This piece turns a robot's forearm square to its elbow axis. The elbow's flange meets it in a plane 49.5 mm from the forearm axis, centred on the elbow axis. It has a 110.9 mm spigot, 5 mm long, and twelve M4 screws on a 100 mm circle, from 15° off the forearm's direction in 30° steps. The forearm's flange meets it 73 mm from the elbow axis, with a 70.9 mm spigot, 5 mm long, and ten M3 screws on a 62 mm circle. These stand in 30° steps from the side away from the elbow, with 0° and 180° left out. A radial M3 screw, 3.4 mm behind each rim, fixes the angle: toward the forearm at the elbow flange, and at 0° at the other. Wires pass through. The elbow gives up to 207 N·m. The need is 2,000 a year; dies pay above 5,000.

A hollow elbow between a 116 mm and a 76 mm port suits a casting round a core. At 2,000 a year that means sand, in A356.

The skin sweeps through round sections from one port to the other with a 4.5 mm wall. At its narrow end, 207 N·m gives 207,000 / 17,100 = 12 MPa.

The screws need more depth than the wall has, so the hollow stops 16 mm short of each rim. From there only a mouth of 80 or 44 mm goes on, which lets the wires through and supports the core. An M4 hole with its tap run-out ends 13.4 mm below the rim, inside the 16 mm.

Both rims are milled and get a recess 5 mm deep, 111 and 71 mm across, for the spigots. A short straight length of 6 mm behind each rim keeps the port round where the flange meets it.

The model, in CadQuery:

```python
"""Forearm bend."""

from math import cos, radians, sin
import cadquery as cq

FOREARM_BACK = 121.5  # from the upper arm's axis back to the forearm's
EDGE = 0.4  # lead-in chamfer on turned edges
PITCH = {3: 0.5, 4: 0.7}
COUPLING = 11  # from a housing's shoulder to the rim of the next port
RECESS = 5  # depth of a port's centring recess, and thickness of the keyhole plate in it
PORT_RIM = 2.5
PORT_THREAD = 7.3
LOCATOR = 3.4  # from a port's rim to its radial M3 locating screw


def polar(radius, angle):
    return (radius * cos(radians(angle)), radius * sin(radians(angle)))


def evenly(count, first=0):
    return [first + 360 * k / count for k in range(count)]


def circle(diameter, angles):
    return [polar(diameter / 2, angle) for angle in angles]


SMALL = dict(port_d=76, screw=3, coupling_circle=62, coupling_angles=[a for a in evenly(12) if a % 180])
LARGE = dict(port_d=116, nose=61, screw=4, coupling_circle=100, coupling_angles=evenly(12, 15))

BEND_START = FOREARM_BACK - LARGE["nose"] - COUPLING  # the bend's large rim, from the forearm's axis
BEND_END = 73  # its small rim, from the elbow's axis
BEND_STRAIGHT = 6
BEND_WALL, BEND_FLANGE, BEND_MOUTHS = 4.5, 16, (80, 44)
BEND_RIMS = (
    cq.Plane(origin=(0, 0, BEND_START), xDir=(1, 0, 0), normal=(0, 0, 1)),
    cq.Plane(origin=(BEND_END, 0, 0), xDir=(0, 0, -1), normal=(1, 0, 0)),
)


def port(m, rim):
    """The recess of a port with its coupling threads and locating thread, to be cut out at the rim."""
    radius = m["port_d"] / 2 - PORT_RIM
    pitch = PITCH[m["screw"]]
    spots = circle(m["coupling_circle"], m["coupling_angles"])
    recess = (
        cq.Workplane("XZ")
        .polyline([(0, -RECESS), (radius, -RECESS), (radius, -EDGE), (radius + EDGE, 0), (0, 0)])
        .close()
        .revolve(360, (0, 0, 0), (0, 1, 0))
    )
    floor = cq.Workplane("XY", origin=(0, 0, -RECESS)).pushPoints(spots)
    threads = floor.circle(m["screw"] / 2).extrude(-PORT_THREAD)
    drills = (
        cq.Workplane("XY", origin=(0, 0, -RECESS))
        .pushPoints(spots)
        .circle((m["screw"] - pitch) / 2)
        .extrude(-PORT_THREAD - 1.6 * pitch)
    )
    locator = (
        cq.Workplane("YZ", origin=(m["port_d"] / 2, 0, -LOCATOR))
        .circle(3 / 2)
        .extrude(-PORT_RIM - 0.2)
    )
    tool = recess.union(threads).union(drills).union(locator)
    return cq.Workplane(obj=tool.val().moved(rim.location))


def elbow(large, small):
    """A loft through round sections that fan from the large end to the small one."""
    x, z = BEND_END - BEND_STRAIGHT, BEND_START - BEND_STRAIGHT
    sections = []
    for turn in (0, 22.5, 45, 67.5, 90):
        along, down = polar(1, turn)
        outer, inner = (
            cq.Vector(x - (x - a) * along, 0, z - (z - b) * down)
            for a, b in ((-large, -small), (large, small))
        )
        across = inner - outer
        plane = cq.Plane(
            origin=(outer + inner) * 0.5,
            xDir=across,
            normal=cq.Vector(0, 1, 0).cross(across),
        )
        sections.append(cq.Workplane(plane).circle(across.Length / 2).val())
    return cq.Workplane(obj=cq.Solid.makeLoft(sections))


def bend_skin():
    large, small = LARGE["port_d"] / 2, SMALL["port_d"] / 2
    skin = elbow(large, small)
    for rim, radius in zip(BEND_RIMS, (large, small)):
        skin = skin.union(cq.Workplane(rim).circle(radius).extrude(-BEND_STRAIGHT))
    return skin


def bend_room():
    """The cored hollow, which leaves a thick flange for the threads at each end"""
    room = elbow(LARGE["port_d"] / 2 - BEND_WALL, SMALL["port_d"] / 2 - BEND_WALL)
    between = (
        cq.Workplane("XY", origin=(BEND_END - BEND_FLANGE, 0, BEND_START - BEND_FLANGE))
        .rect(400, 400)
        .extrude(-200)
        .intersect(
            cq.Workplane("YZ", origin=(BEND_END - BEND_FLANGE, 0, 0)).rect(400, 400).extrude(-200)
        )
    )
    room = room.intersect(between)
    for rim, mouth in zip(BEND_RIMS, BEND_MOUTHS):
        room = room.union(cq.Workplane(rim).circle(mouth / 2).extrude(-BEND_FLANGE))
    return room


bend = bend_skin().cut(bend_room())
for m, rim in zip((LARGE, SMALL), BEND_RIMS):
    bend = bend.cut(port(m, rim))

result = bend
```
